This piece closes the sides of a toy quadcopter's body and holds down its four folding arms. Sizes are in mm from the craft's centre at floor level, nose toward −y.

- It stands on the hull's rim at z 21, except from y −13.1 to 19.5, where the hull's sides draw in to x ±16.9 and the belly's sides come up to z 20.9. Under the nose the hull slopes up from z 19.4 at y −41.6 to its rim at y −43.8; the shell carries the slope on.
- Four hull bosses, 4 across, top out at z 23.4 at (±26, ±32.3). Screws of 1.7 x 7, heads 3.2 across, enter them from above.
- An arm's eye turns on each boss, with its top at z 22.5. The 6 wide arm swings 120° inward from 29° off the cross axis, and must stay free.
- Motor leads cross the side walls at y ±28.3, below z 22.5.
- Two 4 mm lamps face 45° outward at (±15.8, −43.3), z 23.6.
- Covers rest on top: z 27.6 at the nose, 30.2 behind. Behind the front bosses the front cover's skirt hangs beside the wall to z 20.4, its inner face at x ±20.4.
- A 31.2 wide circuit board lies inside.
- A landing puts 10 N upward on an arm, 25.5 from its boss.
- 200,000 a year.

The shell has to trap four arms without pinching them. I make it a ring, open above and below, so that the circuit board stays reachable and a plain core can form the inside. It is moulded in ABS, with walls of about 1 mm.

Four ears reach out over the bosses. Each has a 4.1 mm socket that centres on the boss, under a screw seat 1.9 mm thick. The screw pulls this seat onto the boss's top, while the fork's roof at z 22.6 stays 0.1 clear of the eye. The landing moment, 10 x 25.5 = 255 N mm, is shared between ear and hull.

The ears slope outward by 12° and are hollowed to 1.1 mm walls, because solid ones would sink as they cool. The pockets' ceilings are rounded by 0.55. The rear ears carry fairings, and their pockets rise under these until 1.1 mm is left: if they stopped at the same height as the front ones, they would leave roofs 2 to 3 mm thick, which would sink.

Notches 3.6 wide let the leads in. The lamp holes lie square to each other, so two slides form them. The piece is drawn turned by 45°, which sets those slides along the mould's axes.

CAD program (FreeCAD, mm):

```python
"""Upper shell. Turned as it lies in its mould, where the lamp holes run along +x and -y."""

import FreeCAD as App
import Part
from FreeCAD import Vector
from math import atan2, cos, degrees, hypot, radians, sin, tan

HINGE_X, HINGE_Y = 26, 32.3
ARM_ANGLE = 29
FOLD = 120  # each arm folds until it lies along the body
WALL = 1.1
DRAFT = 1
PLAY = 0.1
PIVOT_CLEAR = 1.9
PIVOT_HEAD_ROOM = 3.7
DECK_Z = 19.4
SEAM_Z = 21
NOSE_RIM_Z = 27.6
RIM_Z = 30.2
SIDE, SHELL_WALL = 18.3, 1.2
NOSE_TIP, NOSE = -49.2, [(11.4, -47.7), (20.2, -38.9)]
TAIL_TIP, TAIL = 38.2, (SIDE, 35.4)
CHIN = [(-47.7, 23.8), (-41.6, DECK_Z)]  # (y, z) of the slope under the nose
LAMP_D, LAMP_ALONG, LAMP_Z, LAMP_SEAT = 4, 6.2, 23.6, 2.6
SKIRT_X = 21.5
SKIRT_END = -15.3
CROSS_SEAM_END = (16.6, -8.6)
EAR_R, EAR_Z, EAR_SLOPE, EAR_CAP_Z, EAR_ROUND = 6.2, 26.7, 12, 28.1, 0.35
WING_ROOT, WING_Z, WING_SLOPES = (SIDE, 19.4), 30.1, (16, 3)  # the rear ear's fairing: its front corner, and its fall outward and rearward
WING_STEP = [(25.8, 21), (22.6, 39)]
FORK_TOP = 22.6
FORK_R = 4.9
PIVOT_D, PIVOT_TOP, PIVOT_SEAT_Z = 4, 23.4, 25.3
LEAD_Y = -4  # the motor leads cross the side wall here, counted from the hinge
EYE_D = 6.3
BEAM_W = 6
FAR = 200  # a cutter's reach


def polar(r, angle):
    return Vector(r * cos(radians(angle)), r * sin(radians(angle)), 0)


def outline(front, points, rear):
    """A symmetric plan through the points of its +x half; its ends cross the centre line at y = front and y = rear."""
    right = [Vector(x, y, 0) for x, y in points]
    left = [Vector(-x, y, 0) for x, y in reversed(points)]
    nose = Part.Arc(left[-1], Vector(0, front, 0), right[0]).toShape()
    tail = Part.Arc(right[-1], Vector(0, rear, 0), left[0]).toShape()
    return Part.Wire([nose] + Part.makePolygon(right).Edges + [tail] + Part.makePolygon(left).Edges)


def inset(plan, by):
    if not by:
        return plan
    return plan.makeOffset2D(-by, join=2).Wires[0]


def prism(plan, z0, z1, draft=DRAFT, wall=0):
    """The plan, less a wall all round, at z0; drawn up or down to z1, and narrowing on the way."""
    root = inset(plan, wall).translated(Vector(0, 0, z0))
    end = inset(plan, wall + abs(z1 - z0) * tan(radians(draft))).translated(Vector(0, 0, z1))
    return Part.makeLoft([root, end], True, True)


def box(x0, x1, y0, y1, z0, z1):
    return Part.makeBox(x1 - x0, y1 - y0, z1 - z0, Vector(x0, y0, z0))


def rib(x0, x1, y0, y1, z0, z1):
    """A block with draft, rooted at z0."""
    lean = abs(z1 - z0) * tan(radians(DRAFT / 2 + 0.1))
    sections = []
    for z, less in ((z0, 0), (z1, lean)):
        a, b, c, d = x0 + less, x1 - less, y0 + less, y1 - less
        sections.append(Part.makePolygon([Vector(a, c, z), Vector(b, c, z), Vector(b, d, z), Vector(a, d, z), Vector(a, c, z)]))
    return Part.makeLoft(sections, True, True)


def post(d, z0, z1, draft=DRAFT):
    """A round boss or hole on the z axis, d across at z1 and wider toward its root at z0."""
    height = abs(z1 - z0)
    base, way = Vector(0, 0, z0), Vector(0, 0, z1 - z0)
    if not draft:
        return Part.makeCylinder(d / 2, height, base, way)
    return Part.makeCone(d / 2 + height * tan(radians(draft)), d / 2, height, base, way)


def pin(d, z0, z1):
    return post(d, z0, z1, 0)


def side_view(points):
    """A polygon of (y, z), drawn right across the part."""
    corners = [Vector(-FAR, y, z) for y, z in points]
    return Part.Face(Part.makePolygon(corners + corners[:1])).extrude(Vector(2 * FAR, 0, 0))


def below(shape, origin, normal):
    """What lies under a plane."""
    above = Part.makeBox(2 * FAR, 2 * FAR, FAR, Vector(-FAR, -FAR, 0))
    place = App.Placement(origin, App.Rotation(Vector(0, 0, 1), normal))
    return shape.cut(above.transformed(place.toMatrix()))


def mirrored(shape, normal):
    """The mirror image across the plane through the origin. The compound keeps the shape's own placement out of the mirroring."""
    return Part.Compound([shape]).mirror(Vector(0, 0, 0), normal)


def at_hinges(shape, ends=(-1, 1)):
    """A fork's feature, drawn about the rear left hinge, at the front (-1) and rear (1) hinges of both sides."""
    rear = shape.translated(Vector(HINGE_X, HINGE_Y, 0))
    left = [rear if end > 0 else mirrored(rear, Vector(0, 1, 0)) for end in ends]
    return left + [mirrored(s, Vector(1, 0, 0)) for s in left]


def pair(shape):
    return [shape, mirrored(shape, Vector(1, 0, 0))]


EAR_TOP = Vector(0, 0, EAR_Z)
EAR_NORMAL = Vector(sin(radians(EAR_SLOPE)), 0, cos(radians(EAR_SLOPE)))
NOSE_TURN = degrees(atan2(NOSE[1][1] - NOSE[0][1], NOSE[1][0] - NOSE[0][0]))
# On the nose's slanted face, and the way out of it
LAMP = Vector(NOSE[0][0], NOSE[0][1], LAMP_Z) + polar(LAMP_ALONG, NOSE_TURN)
LAMP_OUT = polar(1, NOSE_TURN - 90)


def ear_plan(end, inner_x):
    """An ear from its round tip in to x = inner_x: parallel-sided in front, widening to the wing's root at the rear."""
    inner = inner_x - HINGE_X
    root = (WING_ROOT[0] - HINGE_X, WING_ROOT[1] - HINGE_Y)
    lean = degrees(atan2(-root[1], -root[0]) - atan2(EAR_R, (hypot(*root) ** 2 - EAR_R ** 2) ** 0.5)) if end > 0 else ARM_ANGLE
    far, near = polar(EAR_R, ARM_ANGLE + 90), polar(EAR_R, lean - 90)
    tip = Part.Arc(near, polar(EAR_R, ARM_ANGLE), far).toShape()
    sides = Part.makePolygon([
        far,
        Vector(inner, far.y + (inner - far.x) * tan(radians(ARM_ANGLE)), 0),
        Vector(inner, near.y + (inner - near.x) * tan(radians(lean)), 0),
        near,
    ])
    return Part.Wire([tip] + sides.Edges)


def fork_room(z0, z1):
    """What the arm sweeps through, widening from z0 to z1; its two straight walls lie just clear of the arm when it is open and when it is folded."""
    reach, shut = 2 * EAR_R + 2, ARM_ANGLE - FOLD

    def edge(angle, along, side, more):
        return polar(along, angle) + polar(BEAM_W / 2 + more, angle + 90 * side)

    sections = []
    for z, more in ((z0, 0), (z1, abs(z1 - z0) * tan(radians(0.6)))):
        corners = [
            edge(shut, 0, -1, more),
            edge(shut, reach, -1, more),
            polar(reach, (shut + ARM_ANGLE) / 2),
            edge(ARM_ANGLE, reach, 1, more),
            edge(ARM_ANGLE, 0, 1, more),
        ]
        sections.append(Part.makePolygon([p + Vector(0, 0, z) for p in corners + corners[:1]]))
    return Part.makeLoft(sections, True, True).fuse(post(2 * FORK_R, z1, z0)).removeSplitter()


def lead_window():
    """Where the motor leads pass under the upper shell's wall"""
    return box(SIDE - HINGE_X - 2, SIDE - HINGE_X + 1, LEAD_Y - 1.8, LEAD_Y + 1.8, SEAM_Z - 1, FORK_TOP)


def under_chin(rise=0):
    (y0, z0), (y1, z1) = CHIN

    def z(y):
        return z0 + rise + (y - y0) * (z1 - z0) / (y1 - y0)

    return side_view([(y0 - 4, z(y0 - 4)), (y0 - 5, z(y1 + 3)), (y1 + 3, z(y1 + 3))])


def body_plan():
    return outline(NOSE_TIP, [*NOSE, (NOSE[1][0], -HINGE_Y - 2), (SIDE, -HINGE_Y), TAIL], TAIL_TIP)


def ear_blank(plan, wall=0):
    """The plan under an ear's sloping top, less a wall all round."""
    blank = prism(plan, SEAM_Z - wall, EAR_CAP_Z - wall, wall=wall)
    return below(blank, EAR_TOP - EAR_NORMAL * wall, EAR_NORMAL)


def ear_body(end):
    """An upper ear about its hinge."""
    ear = ear_blank(ear_plan(end, SIDE - WALL / 2))
    rim = [e for e in ear.Edges
           if e.CenterOfMass.z < EAR_CAP_Z - PLAY
           and all(abs((v.Point - EAR_TOP).dot(EAR_NORMAL)) < 1e-3 for v in e.Vertexes)]
    return ear.makeFillet(EAR_ROUND, rim)


def ear_pocket(end):
    """The pocket under an ear, between its rim, the screw's boss and the shell's wall; its ceiling is rounded into all three"""
    pocket = ear_blank(ear_plan(end, SIDE - WALL), WALL)
    pocket = pocket.cut(post(EYE_D + 2 * PLAY, EAR_CAP_Z, SEAM_Z - 2 * WALL))
    ceiling = [f for f in pocket.Faces
               if isinstance(f.Surface, Part.Plane) and abs(f.Surface.Axis.z) > 0.9 and f.CenterOfMass.z > SEAM_Z]
    rim = [e for face in ceiling for e in face.Edges
           if sum(any(e.isSame(o) for o in other.Edges) for other in ceiling) == 1]
    return pocket.makeFillet(WALL / 2, rim)


def under_wing_top(shape, wall=0):
    """What lies under the fairing's sloping top, or under the ceiling that a wall leaves below it."""
    return below(shape, Vector(*WING_ROOT, WING_Z - wall), Vector(tan(radians(WING_SLOPES[0])), tan(radians(WING_SLOPES[1])), 1))


def wing():
    """The fairing over the rear left ear's root."""
    (x0, y0), (x1, y1) = WING_STEP
    solid = prism(ear_plan(1, SIDE - WALL / 2), SEAM_Z, RIM_Z - PLAY).translated(Vector(HINGE_X, HINGE_Y, 0))
    solid = under_wing_top(solid)
    return below(solid, Vector(x0, y0, EAR_Z), Vector(y1 - y0, x0 - x1, 4))


def wing_pocket():
    """Carries the rear left ear's pocket up under the fairing. It lies a hair inside the ear's own pocket, and clear of the screw's boss"""
    wall = WALL + PLAY / 2
    (x0, y0), (x1, y1) = WING_STEP
    ear = Part.Face(ear_plan(1, SIDE - WALL).translated(Vector(HINGE_X, HINGE_Y, 0)))
    inside = Part.Face(Part.makePolygon([Vector(x, y, 0) for x, y in ((x0, y0), (x1, y1), (0, y1), (0, 0), (x0, 0), (x0, y0))]))
    plan = ear.common(inside).Faces[0].OuterWire
    pocket = under_wing_top(prism(plan, SEAM_Z - wall, RIM_Z - PLAY - wall, wall=wall), wall)
    ceiling = max(pocket.Faces, key=lambda f: f.CenterOfMass.z)
    return pocket.makeFillet(WALL / 2, ceiling.Edges)


def upper_shell_body():
    room = prism(inset(body_plan(), SHELL_WALL - 2 * PLAY), RIM_Z + 1, SEAM_Z - 1, 0.6)
    room = room.cut(under_chin(1.4 * WALL))
    # A pad behind each lamp
    pad = rib(-3.2, 3.2, -LAMP_SEAT, -0.5, SEAM_Z - 2, RIM_Z + 2)
    pad = pad.rotated(Vector(0, 0, 0), Vector(0, 0, 1), NOSE_TURN + 180).translated(Vector(LAMP.x, LAMP.y, 0))
    room = room.cut(pair(pad))

    walls = prism(body_plan(), SEAM_Z, RIM_Z, 0.6)
    walls = walls.cut([box(-FAR, FAR, -FAR, CROSS_SEAM_END[1] - 1.5, NOSE_RIM_Z, FAR), under_chin()])

    # A ledge closes the gap behind the front cover's skirt
    parts = pair(box(SIDE - WALL / 2, SKIRT_X - WALL - 2 * PLAY, -HINGE_Y + EAR_R, SKIRT_END - 1, SEAM_Z, SEAM_Z + WALL))
    for end in (-1, 1):
        parts += at_hinges(ear_body(end), (end,))
    parts += pair(wing())
    shell = parts[0].multiFuse(parts[1:]).removeSplitter()
    for end in (-1, 1):
        shell = shell.cut(at_hinges(ear_pocket(end), (end,)))
    shell = shell.cut(pair(wing_pocket()))
    shell = shell.fuse(walls).removeSplitter()
    shell = shell.cut(room)
    shell = shell.cut(at_hinges(fork_room(FORK_TOP, SEAM_Z - 1)))
    shell = shell.cut(at_hinges(lead_window()))
    shell = shell.cut(at_hinges(pin(PIVOT_D + PLAY, SEAM_Z, PIVOT_TOP)))
    shell = shell.cut(at_hinges(pin(PIVOT_CLEAR, PIVOT_TOP, PIVOT_SEAT_Z)))
    shell = shell.cut(at_hinges(post(PIVOT_HEAD_ROOM, RIM_Z, PIVOT_SEAT_Z)))
    depth = LAMP_SEAT + 0.2
    shell = shell.cut(pair(Part.makeCylinder((LAMP_D + PLAY) / 2, depth + 1, LAMP - LAMP_OUT * depth, LAMP_OUT)))
    return shell.removeSplitter()


result = upper_shell_body().rotated(Vector(0, 0, 0), Vector(0, 0, 1), NOSE_TURN)
Part.show(result)
```
